There are two tall service openings in the front of a robot's column, each 120 × 545 mm with 12 mm corners. Design the lid for them. Measured from the opening's centre, the column's sheet has M4 nuts at ±70 mm across and ±272.5 mm up and down. They are pressed into the back of the 3 mm sheet, and their threads begin 2.1 mm behind its front.

A plate on the moving saddle sweeps past 10 mm in front of the sheet, and the slots for its legs begin 131 mm from the middle. The lid carries no load, but it must keep the column's inside air from the clean room and come off with one tool. Fans in the column's back draw air in through the open slots and blow it out through filters. Quantity: 120 a year.

The 10 mm gap to the moving saddle rules out a handle, a raised rim or tall screws. The lid is a flat sheet of aluminium 5052-H32, 2 mm thick, laser-cut and powder coated. With low-headed M4 screws, 8 mm long to pass right through the nuts, it stands out 4.2 mm, which leaves 5.8 mm.

It measures 160 × 625 mm. That laps the opening by 20 mm at the sides and 40 mm at the ends, so the screws sit in the lap with 10 mm to the long edges. Half its width is 80 mm, well inside the slots at 131 mm.

Four 4.5 mm holes match the nuts. Along the long sides the screws are 545 mm apart, and the bare joint between them isn't airtight. As long as the fans run, any leak goes inward, so the lid needs no gasket. The corners are rounded to 12 mm. Nothing is bent, so cutting and coating finish it.

The part in FreeCAD (millimetres):

```python
"""Long panel."""

import FreeCAD as App
import Part
from FreeCAD import Vector


def grid(xs, ys):
    return [(x, y) for x in xs for y in ys]


def both(*values):
    return [side * v for v in values for side in (-1, 1)]


CLEAR = {3: 3.4, 4: 4.5, 5: 5.5, 6: 6.6, 8: 9, 10: 11, 12: 13.5, 16: 17.5}
SHEET = 2
PANEL_W, PANEL_INSET = 160, 10
END_PANEL_L = 625


def cover_plate(size, holes, radius=6, screw=4, t=SHEET):
    w, h = size
    plate = Part.makeBox(w, h, t, Vector(-w / 2, -h / 2, 0))
    corners = [e for e in plate.Edges if e.BoundBox.ZLength > t / 2]
    plate = plate.makeFillet(radius, corners)
    return plate.cut([Part.makeCylinder(CLEAR[screw] / 2, t, Vector(x, y, 0)) for x, y in holes])


def face_panel_holes(length):
    return grid(both(PANEL_W / 2 - PANEL_INSET), both(length / 2 - 40))


def make_long_panel():
    return cover_plate((PANEL_W, END_PANEL_L), face_panel_holes(END_PANEL_L), radius=12)


result = make_long_panel()
Part.show(result)
```
